Between a motor's steel core and the wire wound over its end, something must insulate, round the corners and keep the turns in place; 40,000 are needed a year. The core has 27 teeth, 4.4 mm wide, running from slot floors at 30.6 mm radius to tips whose undersides lie at 51 mm, and slot liners, and the wedges that close the slots under the tips, stand 0.8 mm out of its end face. Each tooth takes three layers of 0.8 mm wire from a flyer, and at one end of the core sleeved links 2.1 mm thick run round the inside of the coils. At the other, a flange of 58.6 mm diameter rises 3.5 mm from the core's end face in the middle, and a circuit board lies 5.8 mm up. The same part serves both ends. Magnets turn outside at 53 mm radius. The winding may reach 120 °C.

The wire pulls hard over the tooth ends at up to 120 °C, so this is glass-filled PA6, moulded in one piece and glued to the core.

A ring from 29.4 to 31.2 mm radius clears the central flange and joins 27 fingers, one over each tooth. The openings between them follow the slots, so the liners' cuffs stand in them and locate the part. Each finger is 1.7 mm high with its top edges rounded to 0.7 mm, which spares the enamel.

At the tip a guard 7 mm wide and 3.5 mm high holds the first two layers from sliding off. Its corners reach 52.3 mm radius, about 0.7 mm short of the magnets. At the root a post keeps the coil from the links behind it; at 5 mm it stays 0.8 mm under the board. Guards and posts taper so that they leave the mould.

The model, in FreeCAD:

```python
"""End insulator. Rounds each tooth's end for the wire, between a post at its root and a guard at its tip. The liners' cuffs stand in its slots and locate it."""

import math
import FreeCAD as App
import Part
from FreeCAD import Vector

DRAFT = 1.5  # of the guards
RING_DRAFT = 1  # of the posts
TEETH = 27
TOOTH_W = 4.4
SLOT_FLOOR_R = 30.6
TIP_R = 51
CROWN_H, CROWN_R = 1.7, 0.7  # of the end insulator over a tooth
GUARD_RING, GUARD_RING_H, GUARD_T, GUARD_W, GUARD_H = (29.4, 31.2), 2, 1.2, 7, 3.5
FENCE_W, FENCE_H = 2.5, 5  # a post at each tooth's root, with the links behind it
PITCH = 360 / TEETH
SLOT_CENTRE = (SLOT_FLOOR_R - TOOTH_W / 2) / (1 - math.sin(math.radians(PITCH / 2)))
SLOT_ROUND = SLOT_CENTRE - SLOT_FLOOR_R


def polar(r, angle):
    return r * math.cos(math.radians(angle)), r * math.sin(math.radians(angle))


def drafted_block(x, length, width, height, draft):
    """A block centred on (x, 0) that stands on z = 0, its four sides leaning in by the draft."""
    inset = height * math.tan(math.radians(draft))
    sections = []
    for z, d in ((0, 0), (height, inset)):
        a, b = length / 2 - d, width / 2 - d
        corners = [Vector(x - a, -b, z), Vector(x + a, -b, z), Vector(x + a, b, z), Vector(x - a, b, z)]
        sections.append(Part.makePolygon(corners + corners[:1]))
    return Part.makeLoft(sections, True, True)


inside, outside = GUARD_RING
crown = Part.makeBox(TIP_R + GUARD_T / 2 - SLOT_FLOOR_R, TOOTH_W, CROWN_H, Vector(SLOT_FLOOR_R, -TOOTH_W / 2, 0))
long_top_edges = [
    e for e in crown.Edges
    if abs(e.CenterOfMass.z - CROWN_H) < 1e-4 and abs(abs(e.CenterOfMass.y) - TOOTH_W / 2) < 1e-4
    and e.BoundBox.XLength > TOOTH_W
]
crown = crown.makeFillet(CROWN_R, long_top_edges)
guard = drafted_block(TIP_R + GUARD_T / 2, GUARD_T, GUARD_W, GUARD_H, DRAFT)
post = drafted_block(outside - GUARD_T / 2 + 0.1, GUARD_T, FENCE_W, FENCE_H, RING_DRAFT)

# The ring reaches only into the round floors of the slots
ring = Part.makeCylinder(outside, GUARD_RING_H).cut(Part.makeCylinder(inside, GUARD_RING_H))
slot_floors = [
    Part.makeCylinder(SLOT_ROUND, GUARD_RING_H, Vector(*polar(SLOT_CENTRE, (i + 0.5) * PITCH), 0))
    for i in range(TEETH)
]
ring = ring.cut(slot_floors)

teeth = [
    part.rotated(Vector(0, 0, 0), Vector(0, 0, 1), i * PITCH)
    for i in range(TEETH)
    for part in (crown, guard, post)
]
insulator = ring.multiFuse(teeth).removeSplitter()

result = insulator
Part.show(result)
```
